This shaft takes a toothed belt's drive into the strain wave reducer of a robot's elbow, at 4,480 rpm, with up to 2.8 Nm and a belt pull of 110 N that reverses at every move. Measured from the reducer's input face, positive into the reducer, a 12 mm wide pulley of 10 mm bore sits at −27 to −15, with a 3 mm keyway and an M4 set screw opposite; a 10 × 22 × 6 mm bearing lies at −12 to −6, the wave generator (bore 10) at 1 to 11, and an 8 × 16 × 5 mm pilot bearing in the reducer's output at 28 to 33.

The belt pulls outside the main bearing, so a second support deep in the reducer keeps the wave generator from tilting. That makes a shaft 60 mm long, in C45.

A 12 mm collar between main bearing and wave generator gives both a shoulder. Beyond the generator the shaft drops to 9.5 mm, so the generator passes freely until it reaches its seat, where it is pressed on with 0.03 mm. The pilot journal is 8 mm.

The pulley's seat is 0.03 mm under size for retaining compound, since a key alone would work loose under reversing torque. The keyway is 1.8 mm deep, and a 0.5 mm flat opposite takes the set screw. About 7.7 mm of steel remains there: 16 × 2,800 / (π × 7.7³) = 31 MPa, which C45 bears easily.

The shaft is turned, milled for flat and keyway, and ground on its seats.

CAD program (CadQuery, mm):

```python
"""A3 input shaft."""

import cadquery as cq

JOURNAL = 0.008  # under ball bearings: k5, and m5 up to 10 mm
SLIP = 0.03  # play of seats that take retaining compound
KEYS = {8: (2, 6, 1.2, 1), 10: (3, 10, 1.8, 1.4), 11: (4, 10, 2.5, 1.8)}  # DIN 6885 A, by the shaft: square, long, depth in the shaft, depth in the hub
SMALL_DOWEL = (3, 8)
GEAR_A3 = dict(kind="high-torque cup", size=20, ratio=50, rated=33, peak=73, rpm=6500, flange=70, thick=12.5, body=58, output=48, length=38, wave=1, recess=53,
               holes=(12, 62, 3), tapped=5, threads=(8, 34, 4), pin=SMALL_DOWEL, pin_circle=40, shaft=10, bore=0, seal=55, grams=(255, 150, 95))
BELT_A3 = dict(kind="HTD 5M", pitch=5, teeth=82, wide=9, pulleys=(22, 32), depth=2.1, land=0.57, back=1.1, face=12, rim=1.5, flange=39, plane=67, motor_z=32, grams=(14, 33, 54))
KEY_BACK = 1  # a pulley's key lies so far behind the belt's middle
INPUT_A3 = dict(gear=GEAR_A3, belt=BELT_A3, bearing=(10, 22, 6), pilot=(8, 16, 5), seat=46, shoulder=58, lip=1.5, tight=0.03)


def aft(x, y, z):
    return cq.Plane(origin=(x, y, z), xDir=(0, -1, 0), normal=(-1, 0, 0))


def turned(profile):
    """A profile of (diameter, z) revolved about z."""
    return cq.Workplane("XZ").polyline([(d / 2, z) for d, z in profile]).close().revolve(360, (0, 0), (0, 1))


def gear_levels(gear):
    """Pitch circle of the teeth, width of the mesh, start of the output ring, end of the wave generator's seat, middle of the rollers."""
    start, mesh = gear["length"] - 2 * gear["threads"][2] - 1, round(gear["size"] * 0.3)
    return gear["size"] * 2.54, mesh, start, min(start - (6.5 if gear["bore"] else 2), gear["wave"] + mesh + 4), (start + gear["length"] - 3) / 2


def make_key(shaft, seat):
    square, long, _, _ = KEYS[shaft]
    return cq.Workplane(seat).slot2D(long, square, 90).extrude(square)


def key_seat(shaft, z):
    """The middle of a keyway's floor. It lies opposite the flat for the set screw."""
    return aft(KEYS[shaft][2] - shaft / 2, 0, z)


def input_shaft_end(drive):
    return drive["seat"] - drive["belt"]["plane"] - drive["belt"]["face"] / 2


def input_seats(drive):
    """The ground diameters under pilot bearing, wave generator, main bearing and pulley."""
    return drive["pilot"][0] + JOURNAL, drive["gear"]["shaft"] + drive["tight"], drive["bearing"][0] + JOURNAL, drive["bearing"][0] - SLIP


def pilot_z(drive):
    return gear_levels(drive["gear"])[2] - 1


def input_shaft_profile(drive):
    (pilot, wave, journal, pulley), neck, collar = input_seats(drive), drive["pilot"][0] + 1.5, drive["bearing"][0] + 2
    end, back = input_shaft_end(drive), drive["seat"] - drive["shoulder"] + drive["bearing"][2]
    hub, top = gear_levels(drive["gear"])[3], pilot_z(drive) + drive["pilot"][2]
    front = drive["gear"]["wave"]
    return [(0, top), (pilot - 0.8, top), (pilot, top - 0.4), (pilot, pilot_z(drive)), (neck, pilot_z(drive)), (neck, hub + 0.8), (wave, hub), (wave, front), (collar, front),
            (collar, back), (journal, back), (journal, back - drive["bearing"][2]), (pulley, back - drive["bearing"][2]), (pulley, end + 0.4), (pulley - 0.8, end), (0, end)]


def input_shaft_flat(drive):
    """The flat for the pulley's set screw: distance from the axis, length."""
    return drive["bearing"][0] / 2 - 0.5, drive["belt"]["face"] - 1


def input_key_seat(drive):
    return key_seat(drive["bearing"][0], drive["seat"] - drive["belt"]["plane"] + KEY_BACK)


drive = INPUT_A3

x, long = input_shaft_flat(drive)
flat = cq.Workplane("XY").box(5, 10, long, centered=(False, True, False)).translate((x, 0, input_shaft_end(drive)))
shaft = (
    turned(input_shaft_profile(drive))
    .cut(flat)
    .cut(make_key(drive["bearing"][0], input_key_seat(drive)))
)

result = shaft
```
